- This part closes the short side of a welding table, supports the top there, and takes bolts and clamps on its outer face.
- Positions are from the middle of the table's short upper edge: x across, depth downward. Adjoining plates are 8 ±0.2 mm thick.
- It stands between two side plates with inner faces at x = ±292 and outer faces at ±300. Their edge notches, 8 mm deep, are 20.3 mm long at depths 50 and 100, and 30.3 mm long at 275, 475 and 675.
- The top's underside is at depth 8; its edge notches, 30.3 mm long, are at x = ±150.
- A rib at x = 0, depth 8 to 140, brings 20 mm tabs at depths 50 and 100.
- Gussets bring 30 mm tabs at x = ±250, depth 400. Foot plates bring the same at x = ±250, underside at depth 800, and reach in to x = ±220.
- Bolt holes are 16 +0.2 mm at 50 mm pitch from x = ±25, depth 25; needed to depth 100 across and 400 at the corners.
- A 100 N push acts along x at the top, and up to 2,750 N rises through each leg.
- An opening of 350 x 500 mm stays free below.
- Quantity: 600 a year.

Because the side plates already have notches, this plate carries the tabs: five down each edge and two into the top. They are 7.7 mm high, so even in 7.8 mm sheet they end below the outer clamping faces. Lead-ins of 0.5 mm help all of them start together.

The form is a portal cut by laser from 8 mm S355, with no bends or joints of its own. An apron down to depth 150 covers the rib and holds three rows of holes. Two hole columns need legs 84 mm wide, with 8.95 mm of metal on either side; this leaves 416 mm between the legs. Below the holes each leg narrows to 72 mm, matching the foot plate's reach. At 50 N per leg it bends by 50 x 650³/(3 x 210,000 x 249,000) = 0.09 mm.

Closed slots, 8.4 mm wide, take the rib and gussets; open notches take the foot plates from below. Direct compression at a leg's weakest row of holes is 2,750/(8 x 51.8) = 7 N/mm².

The model, in CadQuery:

```python
"""End plate."""

import cadquery as cq

WIDTH = 600  # along x
T = 8  # all plates; the heavy tables of the 16 system have 12, so this one takes bolts with a grip for 8
T_TOL = 0.2  # either way: levelled laser-grade sheet is ordered to this, and each sheet is measured
HOLE_D = 16.1
PITCH = 50
FRAME_DEPTH = 800
APRON_DEPTH = 150
LEG_W = 92
LEG_END_W = 80
TAPER_FROM, TAPER_TO = 520, 550
APRON_ROWS = APRON_DEPTH // PITCH
LEG_ROWS = 7  # below the apron
LEG_MIDDLE = PITCH  # from the corner: between the leg's two columns of holes
SMALL_HOLE_D = 10
SMALL_HOLES = 5
GUSSET_DEPTH = 400
TAB = 30
SHORT_TAB = 20
PLAY = 0.3  # a slot is this much larger than its tab
SLOT_W = T + T_TOL + 0.2  # still has play on the thickest sheet
TAB_H = T - T_TOL - 0.1  # stays under the clamping face of the thinnest sheet
LEAD_IN = 0.5  # on a tab's corners
RELIEF_R = 1
END_TOP_TABS = (-150, 150)
APRON_TAB_DEPTHS = (50, 100)  # short tabs of the corners and of the ribs
LEG_TAB_DEPTHS = (275, 475, 675)
LONG_RIB_X = 0


def cut_slots(plate, places, width, height):
    """Slots, or notches if centred on an edge, with a relief in each corner."""
    corners = [(x + i * width / 2, y + j * height / 2) for x, y in places for i in (-1, 1) for j in (-1, 1)]
    slots = cq.Workplane("XY").pushPoints(places).rect(width, height).extrude(T)
    reliefs = cq.Workplane("XY").pushPoints(corners).circle(RELIEF_R).extrude(T)
    return plate.cut(slots).cut(reliefs)


def add_tabs(plate, places, length, angle):
    """Tabs that point along angle, with a lead-in, and relieved at the root so that the shoulders seat."""
    half = length / 2
    tab = (
        cq.Workplane("XY")
        .polyline([(0, -half), (TAB_H - LEAD_IN, -half), (TAB_H, LEAD_IN - half),
                   (TAB_H, half - LEAD_IN), (TAB_H - LEAD_IN, half), (0, half)])
        .close()
        .extrude(T)
        .rotate((0, 0, 0), (0, 0, 1), angle)
    )
    reliefs = (
        cq.Workplane("XY")
        .pushPoints([(0, -half), (0, half)])
        .circle(RELIEF_R)
        .extrude(T)
        .rotate((0, 0, 0), (0, 0, 1), angle)
    )
    for x, y in places:
        plate = plate.union(tab.translate((x, y, 0))).cut(reliefs.translate((x, y, 0)))
    return plate


def make_half_portal(span, edge):
    """Half an apron with its leg half, which ends at x = edge; y = 0 is the working face."""
    corner = span / 2
    middle = corner - LEG_MIDDLE
    plate = (
        cq.Workplane("XY")
        .polyline([(0, -T), (0, -APRON_DEPTH), (corner - LEG_W, -APRON_DEPTH), (corner - LEG_W, -TAPER_FROM),
                   (corner - LEG_END_W, -TAPER_TO), (corner - LEG_END_W, -FRAME_DEPTH), (edge, -FRAME_DEPTH),
                   (edge, -T)])
        .close()
        .extrude(T)
    )
    apron_holes = (
        cq.Workplane("XY", origin=(corner / 2, -APRON_DEPTH / 2, 0))
        .rarray(PITCH, PITCH, int(corner / PITCH), APRON_ROWS)
        .circle(HOLE_D / 2)
        .extrude(T)
    )
    leg_holes = (
        cq.Workplane("XY", origin=(middle, -APRON_DEPTH - LEG_ROWS * PITCH / 2, 0))
        .rarray(PITCH, PITCH, 2, LEG_ROWS)
        .circle(HOLE_D / 2)
        .extrude(T)
    )
    small_holes = (
        cq.Workplane("XY")
        .pushPoints([(middle, -PITCH * (row + 1)) for row in range(SMALL_HOLES)])
        .circle(SMALL_HOLE_D / 2)
        .extrude(T)
    )
    plate = plate.cut(apron_holes).cut(leg_holes).cut(small_holes)
    plate = cut_slots(plate, [(middle, -GUSSET_DEPTH)], TAB + PLAY, SLOT_W)
    return cut_slots(plate, [(middle, -FRAME_DEPTH)], TAB + PLAY, 2 * T)


edge = WIDTH / 2 - T  # it stands between the side plates
end = make_half_portal(WIDTH, edge)
end = add_tabs(end, [(edge, -depth) for depth in APRON_TAB_DEPTHS], SHORT_TAB, 0)
end = add_tabs(end, [(edge, -depth) for depth in LEG_TAB_DEPTHS], TAB, 0)
end = end.mirror("YZ", union=True)
end = cut_slots(end, [(LONG_RIB_X, -depth) for depth in APRON_TAB_DEPTHS], SLOT_W, SHORT_TAB + PLAY)
end = add_tabs(end, [(x, -T) for x in END_TOP_TABS], TAB, 90)

result = end
```
